Background: a gesturing robot's hand is a rigid hollow piece, and its forearm a thin shell. This part joins the two and should look like the end of a sleeve with the hand coming out of it.

Datum: the forearm's cut end and the middle of its outline.

- Forearm end: oval, 84 mm wide and 80 mm deep, wall 1.5 mm, open; its outline hardly changes over the next 25 mm.
- Hand: its top lies 14.4 mm beyond the forearm's end and is about 52 mm across, a little squarer than a circle. It has two pilot holes of 2.3 mm, 16 mm ahead of and behind the middle, and 1 mm further from the body than the middle.
- The sleeve's end must cover at least 5 mm of the hand, with an even gap around it.
- A visitor can pull the fingertip, 150 mm beyond the hand's top, with 15 N before the arm gives way.
- No fastener may show. Silver like the forearm, indoors, 200 a year for the left arm.

Fastening the hand from inside keeps every screw out of sight, which decides the order: hand to cuff first, then cuff into forearm. Sintered PA12 suits the oval, stepped form and takes the same paint as its neighbours.

A spigot enters the forearm by 6.6 mm, with 0.15 mm for glue all round. Beyond it the outside continues the forearm's line, 0.4 mm lower, after a seam of 0.8 mm.

A web 3 mm thick closes the cuff just above the hand. Two 3.4 mm holes in it take screws into the hand's pilot holes. A 15 N pull at the fingertip gives 2.3 N·m; over the 42 mm from one screw to the hand's far edge that is 54 N, modest for a screw in nylon.

Below the web a recess 7 mm deep takes in the top of the hand. It follows the hand's outline, 3 mm outside it, so the gap is even as asked. The hand is squarer than a circle: in a round recess, 58 mm across, the gap at the mouth would run from 2.1 to 3.5 mm. The rim around it is left solid, so the sleeve looks thick.

The part in CadQuery (millimetres):

```python
"""Cuff left. z = 0 lies at the elbow, and the hand points down -z; x points away from the body, -y to the front.
The forearm's cut end lies at z = -190.6, and the middle of its outline at x = 204, y = 0."""

import math
import cadquery as cq

UPPER_ARM_L, ELBOW_BEND = 141, 32  # the elbow is rigid
SEAM = 0.4  # each shell stands back so far from a seam
BOND = 0.15  # glue line
ARM_WALL = 1.5
ARM = [
    (-46, 148, 153, 158, 3), (-45.5, 140, 153, 165, 12), (-41, 132, 153, 173, 23), (-31, 128, 154, 183, 35), (-17, 127, 156, 193, 44),
    (5, 128, 162, 203, 47), (35, 134, 171, 212, 45), (70, 149, 182, 218, 42), (105, 155, 188, 222, 39), (141, 158, 193, 228, 37),
    (180, 159, 197, 235, 38), (230, 161, 200, 239, 39), (290, 161, 203, 244, 40), (360, 163, 205, 247, 40)]
CUFF_AT, CUFF_L = 191, 21
WRIST_X = 205
HAND = [(200, 178, 229, 0, 26), (222, 178, 230, 0, 26), (246, 181, 230, 0, 31), (270, 187, 227, 1, 35), (294, 186, 222, 2, 35), (316, 180, 214, 2, 32),
        (335, 175, 205, 2, 27), (348, 174, 197, 2, 19), (354, 177, 191, 2, 10), (355, 181, 186, 2, 3)]
WRIST_AT, WRIST_GAP, WRIST_SCREW_Y = 205, 3, 16


def blend(rows, steps=2):
    """Sections on a cubic B-spline along the rows, from the first to the last."""
    rows = [[2 * a - b for a, b in zip(rows[0], rows[1])], *rows, [2 * a - b for a, b in zip(rows[-1], rows[-2])]]
    spots = [(k, i / steps) for k in range(len(rows) - 3) for i in range(steps)] + [(len(rows) - 4, 1)]
    return [[((1 - t) ** 3 * a + (3 * t**3 - 6 * t * t + 4) * b + (1 + 3 * t + 3 * t * t - 3 * t**3) * c + t**3 * d) / 6 for a, b, c, d in zip(*rows[k:k + 4])] for k, t in spots]


def full(turn, n):
    """A point of the unit superellipse: n is 2 for a circle, more for a fuller outline."""
    r = (abs(math.cos(turn)) ** n + abs(math.sin(turn)) ** n) ** (-1 / n)
    return r * math.cos(turn), r * math.sin(turn)


def sunk(grid, under):
    """The same grid of points, closed along its rows, so far under its surface."""
    rows, count = [], len(grid[0])
    for i, row in enumerate(grid):
        above, below = grid[min(i + 1, len(grid) - 1)], grid[max(i - 1, 0)]
        beside = [(row[(j + 1) % count], row[j - 1]) for j in range(count)]
        rows.append([p - (a - b).cross(c - d).normalized() * under for p, a, b, (c, d) in zip(row, above, below, beside)])
    return rows


def position(place):
    return cq.Vector(*place.toTuple()[0])


def limb(sections, under, n=2.2, count=16):
    """A closed loft through sections (place, inner x, widest x, outer x, half depth), so far under its skin."""
    spots = [full(math.pi + 2 * math.pi * k / count, n) for k in range(count)]
    grid = sunk([[position(place * cq.Location((wide + u * (outer - wide if u > 0 else wide - inner), v * deep, 0))) for u, v in spots] for place, inner, wide, outer, deep in sections], under)
    for k in (0, -1):
        plane = cq.Plane(sections[k][0])
        heights = [plane.toLocalCoords(p).z for p in grid[k]]
        grid[k] = [p + plane.zDir * (sum(heights) / count - h) for p, h in zip(grid[k], heights)]
    return cq.Solid.makeLoft([cq.Wire.assembleEdges([cq.Edge.makeSpline(row, periodic=True, parameters=list(range(count + 1)))]) for row in grid])


ELBOW = cq.Location((0, 0, -UPPER_ARM_L), (1, 0, 0), -ELBOW_BEND)  # the forearm runs down this frame's -z


def arm(under):
    """The arm from shoulder to cuff as one solid."""
    rows = []
    for down, *sizes in ARM:
        _, y, z = (ELBOW * cq.Location((0, 0, UPPER_ARM_L - down))).toTuple()[0] if down > UPPER_ARM_L else (0, 0, -down)
        rows.append((y, z, ELBOW_BEND * min(max((down - UPPER_ARM_L) / 100 + 0.5, 0), 1), *sizes))
    return limb([(cq.Location((0, y, z), (1, 0, 0), -bend), *sizes) for y, z, bend, *sizes in blend(rows)], under)


SIDES = (1, -1)


def from_elbow(solid):
    """The same solid in the elbow's frame, in which the cuff is built."""
    return solid.moved(ELBOW.inverse)


def arm_slice(under, start, end):
    """The forearm between two distances from the elbow, so far under its skin."""
    length = cq.Workplane("XY", origin=(WRIST_X, 0, -end)).box(120, 120, end - start, centered=(True, True, False))
    return cq.Workplane(obj=from_elbow(arm(under))).intersect(length)


def make_cuff_left():
    # the top of the hand, larger by the gap all round
    hand = limb([(cq.Location((0, y, -down)), inner, (inner + outer) / 2, outer, deep) for down, inner, outer, y, deep in blend(HAND[:3])], -WRIST_GAP)
    above_wrist = cq.Workplane("XY", origin=(WRIST_X, 0, -WRIST_AT)).box(120, 120, 20, centered=(True, True, False))
    recess = cq.Workplane(obj=hand).cut(above_wrist)
    screws = (
        cq.Workplane("XY", origin=(WRIST_X, 0, -WRIST_AT))
        .pushPoints([(0, s * WRIST_SCREW_Y) for s in SIDES])
        .circle(1.7)
        .extrude(4, both=True)
    )
    return (
        arm_slice(0.4, CUFF_AT + SEAM, CUFF_AT + CUFF_L)
        .union(arm_slice(ARM_WALL + BOND, CUFF_AT - 7, CUFF_AT + 2))  # spigot
        .cut(arm_slice(2 * ARM_WALL, CUFF_AT - 8, WRIST_AT - 3))
        .cut(recess)
        .cut(screws)
    )


result = make_cuff_left()
```
